Design the small wheel that takes the power off a toy quadcopter's motor. Heights are above the top of the motor can.
- Ratio 3:1 into an acetal gear of 30 teeth, module 0.3, 20° pressure angle, profile shift -0.3, at 6.00 mm centres. Its teeth lie from 1.5 to 3.0 mm.
- Motor shaft: 1.0 mm, ending at 6.6 mm. From 2.7 mm up it has a straight knurl, 1.08 mm over the crests; the last 0.4 mm is bevelled.
- The can's bearing boss rises to 0.5 mm and must not be touched.
- Up to 1 mN m at 39,000 rpm, dry, with dust and fibres about.
- It is pushed on from above and never comes off.
- 400,000 a year.

At 39,000 rpm without grease I want a slippery, stiff plastic that moulds fine teeth: acetal, injection moulded. The gear is acetal too, and dry acetal wears faster on itself than on another plastic. The load is light, but moulded pairs must still run for the toy's life, with dust and fibres, before the series starts. If they wear, I would try acetal filled with PTFE for this wheel.

The ratio gives 10 teeth. So few would have thin roots, so I shift the profile by +0.3, which matches the gear's -0.3 and keeps the 6.00 mm centres. The tips come to 3.72 mm. The tooth load is small: 1 mN m / 1.5 mm = 0.67 N.

The gear needs only 1.5 mm of tooth, but the knurl lies higher up. The teeth therefore run the full length, from 1.3 to 6.6 mm. That gives 3.5 mm of grip on the full knurl, below its bevelled end, a plain shape that leaves the mould in one pull, and 0.8 mm of air over the boss.

The bore is 0.98 mm, 0.1 under the knurl, with a widened mouth. The top ends level with the shaft, so a flat ram stops on the shaft and sets the height without a gauge.

The model, in FreeCAD:

```python
"""Pinion, on the z axis. The top of the motor can is at z = 28.8."""

import math
import FreeCAD as App
import Part
from FreeCAD import Vector

MOTOR_SHAFT_TOP = 35.4
PRESS = 0.1  # bore under the crests of the knurl, on the diameter
MOTOR_KNURL_D = 1.08
MODULE = 0.3
PINION_TEETH = 10
SHIFT = 0.3
BACKLASH = 0.09
PINION_FACE = (30.1, MOTOR_SHAFT_TOP)  # pressed on by a flat ram, which stops on the end of the shaft


def toothed(teeth, shift, z):
    """A 20 degree involute wheel with a tooth on +x."""
    pressure = math.radians(20)
    pitch_r = MODULE * teeth / 2
    base, root, tip = pitch_r * math.cos(pressure), pitch_r - MODULE * (1.25 - shift), pitch_r + MODULE * (1 + shift) - 0.03
    half = (MODULE * (math.pi / 2 + 2 * shift * math.tan(pressure)) - BACKLASH / 2) / (2 * pitch_r)
    involute = lambda angle: math.tan(angle) - angle
    width = lambda r: half + involute(pressure) - involute(math.acos(min(base / r, 1)))
    start = max(base, root + 0.05)
    flank = [root, start, (2 * start + tip) / 3, tip]
    at = lambda r, angle: Vector(r * math.cos(angle), r * math.sin(angle), z)
    step = 2 * math.pi / teeth
    edges = []
    for k in range(teeth):
        up, down = ([at(r, k * step + way * width(r)) for r in flank] for way in (-1, 1))
        edges += [
            Part.LineSegment(up[0], up[1]).toShape(),
            Part.Arc(up[1], up[2], up[3]).toShape(),
            Part.LineSegment(up[3], down[3]).toShape(),
            Part.Arc(down[3], down[2], down[1]).toShape(),
            Part.LineSegment(down[1], down[0]).toShape(),
            Part.LineSegment(down[0], at(root, (k + 1) * step - width(root))).toShape(),
        ]
    return Part.Face(Part.Wire(edges))


def make_pinion():
    bore = (MOTOR_KNURL_D - PRESS) / 2
    bottom, top = PINION_FACE
    wheel = toothed(PINION_TEETH, SHIFT, bottom).extrude(Vector(0, 0, top - bottom))
    lead_in = Part.makeCone(bore + 0.15, bore, 0.3, Vector(0, 0, bottom))
    hole = Part.makeCylinder(bore, top - bottom - 0.3, Vector(0, 0, bottom + 0.3))
    return wheel.cut(lead_in.fuse(hole))


result = make_pinion()
Part.show(result)
```
